A water cannon stands on a pipe in front of a building column, held by a welded steel bracket. This piece is the bracket's lower foot on the column.

Datum: the pipe's axis, x to the right. The column's flat face is 400 mm behind it and reaches from x = -150 to 150. Two members come down onto this piece and are welded to its level top, within 50 mm of the face:
- a strut, whose 5 mm edge lands at about x = -85, with a flange above it that reaches to -135;
- a brace, landing between x = 400 and 475, which presses down or up with as much as 1.2 kN.

The piece is welded to the column on site. It hangs in a damp, dusty shed that is hosed down. We need 300 a year.

The brace lands some 290 mm beyond the column, so this is a short cantilever that also needs a flat top to weld on and a flat back against the column. Rolled angle gives both without any forming: 50 x 50 x 5 in S235, sawn square.

It runs from x = -140 to 490, 630 mm. That covers both landings with room for a fillet weld, and leaves 290 mm lying on the column's face.

Bending is 1.2 kN × 0.29 m = 348 N m. With a section modulus of 3,150 mm³ that makes about 110 MPa. An angle also bends askew, which raises the figure, but 235 MPa leaves room for it.

There are no holes, as every joint is a weld. The rail is galvanised and painted together with the finished bracket; the site weld has to be touched up.

CAD program (build123d, mm):

```python
"""Lower rail, drawn upside down: x counts from the pipe's axis, y from the column's face towards the pipe, and z downward from the level top."""

from math import asin, cos, degrees, radians, sin, sqrt, tan
from build123d import *

FLANGE_Z = 720  # the cannon's inlet face; heights below are measured from it
FEED_OD = 114.3
FEED_H = -610
FEED_SKEW = -8
END_GAP = 2
ELBOW_END = 95
ELBOW_FLANGE = 109
ADAPTER_L = 60
VALVE_L = 52
VALVE_X = -ELBOW_FLANGE - VALVE_L / 2
JOINT_X = VALVE_X - VALVE_L / 2 - ADAPTER_L - END_GAP / 2
CORNER_X = JOINT_X - END_GAP / 2 - ELBOW_END
LEG, WEB, COLUMN_Y = 50, 5, 400
TOP_RAIL_H, TOP_RAIL_XS = -110, (-395, 515)
LOW_RAIL_H, LOW_RAIL_XS = -455, (-140, 490)
REST_XS = (-440, 25)
ARM_ANGLES, ARM_NOSES, BRACE_START, STRUT_ANGLE = (-35, 42), (50, 20), 215, -12
ARM_LS = [(COLUMN_Y - WEB + FEED_OD / 2 * sin(radians(abs(a)))) / cos(radians(a)) for a in ARM_ANGLES]
BRACE_RUN, BRACE_DROP = ARM_LS[1] - BRACE_START, TOP_RAIL_H - 2 * WEB - LOW_RAIL_H
BRACE_L = sqrt(BRACE_RUN ** 2 + BRACE_DROP ** 2)
BRACE_SLOPE = degrees(asin(BRACE_DROP / BRACE_L))
STRUT_END = COLUMN_Y / cos(radians(STRUT_ANGLE))
RAIL_HOLE_Y = COLUMN_Y - 29
U_BOLT_W = FEED_OD + 8
JUNCTION_X, JUNCTION_SCREWS = -130, 80
RIGHT_FOOT_X = 497
FOOT_X = -470
FOOT_BOLTS = 50
FOOT_BOLT_Z = 28
CLEAR = {3: 3.4, 4: 4.5, 5: 5.5, 6: 6.6, 8: 9, 10: 11}
DOWN = (Align.CENTER, Align.CENTER, Align.MAX)


def facing(point, way, across=None):
    """A place at a point, with its z along the way given."""
    return Location(Plane(point, x_dir=across, z_dir=way))


def outline(points, plane=Plane.XY):
    """A closed sketch through (x, y) corners; a third number chamfers the corner, or rounds it if negative."""
    with BuildSketch(plane) as sketch:
        with BuildLine():
            Polyline(*[p[:2] for p in points], close=True)
        make_face()
        for x, y, size in (p for p in points if len(p) > 2):
            corner = sketch.vertices().sort_by_distance((x, y, 0))[0]
            chamfer(corner, size) if size > 0 else fillet(corner, -size)
    return sketch.sketch


def drilled(d, depth, places):
    """Blind holes, each going down from its place."""
    with Locations(*places):
        Cylinder(d / 2, depth, align=DOWN, mode=Mode.SUBTRACT)


CANNON = Pos(0, 0, FLANGE_Z)
RUN = CANNON * Pos(0, 0, FEED_H) * Rot(Z=FEED_SKEW)
FEED = RUN * facing((CORNER_X, ELBOW_END + END_GAP, 0), (0, 1, 0), (1, 0, 0))
U_BOLT_RUN = (RAIL_HOLE_Y - FEED.position.Y) / cos(radians(FEED_SKEW))
U_BOLT = RUN * Pos(CORNER_X, ELBOW_END + END_GAP + U_BOLT_RUN, 0)
U_BOLT_LEGS = [(U_BOLT * Pos(side * U_BOLT_W / 2, 0, 0)).position for side in (-1, 1)]


def angle_bar(x0, x1, mitre=(0, 0), bevel=0, holes=(), side_holes=()):
    """Angle along x with its heel on the axis: the flat leg on +y, the upright one on +z."""
    with BuildPart() as part:
        extrude(outline([(0, 0), (LEG, 0), (LEG, WEB), (WEB, WEB), (WEB, LEG), (0, LEG)], Plane.YZ.offset(x0 - 2 * LEG)), x1 - x0 + 4 * LEG, dir=(1, 0, 0))
        for x, turn, keep in ((x0, mitre[0], Keep.TOP), (x1, mitre[1], Keep.BOTTOM)):
            split(bisect_by=Plane((x, 0, 0), z_dir=(1, -tan(radians(turn)), -tan(radians(bevel)))), keep=keep)
        for x, y, d in holes:
            with Locations((x, y, 0)):
                Hole(d / 2)
        for x, z, d in side_holes:
            drilled(d, WEB, [facing((x, WEB, z), (0, 1, 0))])
    return part.part


TOP_RAIL_HOLES = [(RIGHT_FOOT_X, COLUMN_Y - RAIL_HOLE_Y, CLEAR[10])] + [(JUNCTION_X + s * JUNCTION_SCREWS / 2, COLUMN_Y - RAIL_HOLE_Y, CLEAR[5]) for s in (-1, 1)]
BARS = {
    "Top rail": dict(x0=TOP_RAIL_XS[0], x1=TOP_RAIL_XS[1], holes=TOP_RAIL_HOLES),
    "Lower rail": dict(x0=LOW_RAIL_XS[0], x1=LOW_RAIL_XS[1]),
    "Pipe rest": dict(x0=REST_XS[0], x1=REST_XS[1], holes=[(p.X, COLUMN_Y - p.Y, CLEAR[8]) for p in U_BOLT_LEGS]),
    "Left arm": dict(x0=2 * WEB - ARM_LS[0], x1=ARM_NOSES[0], side_holes=[(FOOT_X + s * FOOT_BOLTS / 2, FOOT_BOLT_Z, CLEAR[8]) for s in (-1, 1)]),
    "Right arm": dict(x0=-ARM_NOSES[1], x1=ARM_LS[1], mitre=(0, ARM_ANGLES[1])),
    "Brace": dict(x0=0, x1=BRACE_L, bevel=BRACE_SLOPE - 90),
    "Strut": dict(x0=-STRUT_END, x1=-FEED_OD / 2, mitre=(STRUT_ANGLE, 0)),
}

result = angle_bar(**BARS['Lower rail'])
```
